- Links shin to foot in a walking frame; the foot swings 15° toes up and 25° toes down, then must stop. 20 a year, indoors.
- Datum: ankle axis; x rearward, y upward, in mm.
- Shin: hub diameter 26, 28 long over its bush flanges, on a 12 m6 pin. Its arms, 10 thick, reach x ±59, with undersides at y 15 and ends rounded by 1.
- Two springs, outside diameter 25.5, stand under the arms at x ±34, 65 long as fitted.
- Foot bracket: tilts 5° either way about y −58. Its lugs start at x 60 and −60.3, its floor is at y −67.3.
- Two 8 × 16 pins are pressed half-way into the lugs. They must be removable inward.
- An M8 screw through the rear lug at y −25 clamps the tilt into this part.
- Load: 1,260 N on the ball of the foot, 130 ahead of the ankle and 70 to its inner side, since the foot stands beside this part.

Hinge, spring seats, stops and foot pivots meet here, so one milled 7075 block replaces a stack of brackets.

Two 5.9 mm cheeks hold the ankle pin. They are reamed in line before the slot parts them. The slot is 28.2 mm wide and leaves the hub 0.1 mm a side.

The springs stand in shallow pockets with floors at y −50. At each end a 10 mm post rises as the stop. Its top is cut to the arm's angle, 15° in front and 25° behind, so they meet flat. The ball load presses the front post with 1,260 × 130 / 53 = 3.1 kN, or 31 MPa on 10 × 10 mm. The rear post also holds the M8 thread.

The base is 30 mm wide with its underside at y −66, which meets the bracket at 5° of tilt.

Windows 24.6 mm long take the foot pins when they are driven inward. They leave skins of 3.7 mm above and below, which a load test must prove. The foot stands 70 mm to the side and is clamped to the rear post, so the load also twists the rear skins with 1,260 × 0.07 = 88 N m. The test must press at that place.

The part in CadQuery (millimetres):

```python
"""Ankle fork."""

from math import cos, radians, sin
import cadquery as cq

TOES_UP = 15
TOES_DOWN = 25
PIN_D = 12
FLANGE_T = 1
PRESS = 0.02  # holes for pressed dowels are reamed this much under size
CORNER = 4.5  # milled inside corners
ANKLE_W = 28
ANKLE_L = 40
ANKLE_HUB_L = 26
FORK_W, FORK_L, FORK_FLOOR, FORK_UNDER, POST_T = 30, 120, 15, 8, 10
COIL_D = 25.5
COIL_X = 34
COIL_Y = (-50, 15)
COIL_SEAT = 2
FOOT_TILT_Z = 58
FOOT_PIN_D, FOOT_CLAMP_Z = 8, 33  # the foot tilts on two pins, and its clamp screw stands this far above them
DRIFT_X, DRIFT_SLOT = 36, (16, 8.6)  # the pins are driven into these windows to take the foot off

half, end, top, bottom = ANKLE_W / 2, FORK_L / 2, COIL_Y[0] + COIL_SEAT, -FOOT_TILT_Z - FORK_UNDER
wide, gap = ANKLE_L / 2, ANKLE_HUB_L / 2 + FLANGE_T + 0.1


def flank(k, swing):
    """The post's top lies flat against the shin's arm at that swing."""
    post = [(k * x, (COIL_Y[1] - x * sin(radians(swing))) / cos(radians(swing))) for x in (end, end - POST_T)]
    return [(k * end, bottom), *post, (k * (end - POST_T), top), (k * half, top), (k * half, 0)]


fork = (
    cq.Workplane("XY")
    .polyline(flank(1, TOES_DOWN) + flank(-1, TOES_UP)[::-1])
    .close()
    .extrude(FORK_W / 2, both=True)
    .edges("|Z")
    .edges(cq.selectors.BoxSelector((-end, top - 1, -1), (end, top + 1, 1)))
    .fillet(CORNER + 1)
)

# ankle hub
hub_h = FORK_FLOOR + 12
fork = fork.union(cq.Workplane("XY").box(ANKLE_W, hub_h, ANKLE_L).translate((0, -hub_h / 2, 0)))
fork = fork.union(cq.Workplane("XY").circle(ANKLE_W / 2).extrude(wide, both=True))
fork = fork.cut(
    cq.Workplane("XY")
    .box(ANKLE_W + 2, FORK_FLOOR + ANKLE_W, 2 * gap, centered=(True, False, True))
    .translate((0, -FORK_FLOOR, 0))
)

# window under the hub
window_y0, window_y1 = bottom + 5, -FORK_FLOOR - 14
fork = fork.cut(
    cq.Workplane("XY")
    .box(ANKLE_W - 8, window_y1 - window_y0, ANKLE_L)
    .edges("|Z")
    .fillet(CORNER + 1)
    .translate((0, (window_y0 + window_y1) / 2, 0))
)

# drift windows and ankle pin
fork = fork.cut(
    cq.Workplane("XY")
    .pushPoints([(k * DRIFT_X, -FOOT_TILT_Z) for k in (1, -1)])
    .slot2D(sum(DRIFT_SLOT), DRIFT_SLOT[1])
    .extrude(wide, both=True)
)
fork = fork.cut(cq.Workplane("XY").circle((PIN_D - PRESS) / 2).extrude(wide, both=True))

# coil seats
fork = fork.cut(
    cq.Workplane("ZX", origin=(0, COIL_Y[0], 0))
    .pushPoints([(0, COIL_X), (0, -COIL_X)])
    .circle((COIL_D + 0.5) / 2)
    .extrude(-COIL_Y[0])
)

# foot pins and clamp screw
for k in (1, -1):
    fork = fork.cut(
        cq.Workplane("YZ", origin=(k * 40, 0, 0))
        .moveTo(-FOOT_TILT_Z, 0)
        .circle((FOOT_PIN_D + 0.1) / 2)
        .extrude(k * (end - 40))
    )
fork = fork.cut(
    cq.Workplane("YZ", origin=(end - POST_T, 0, 0))
    .moveTo(FOOT_CLAMP_Z - FOOT_TILT_Z, 0)
    .circle(8 / 2)
    .extrude(POST_T)
)

result = fork
```
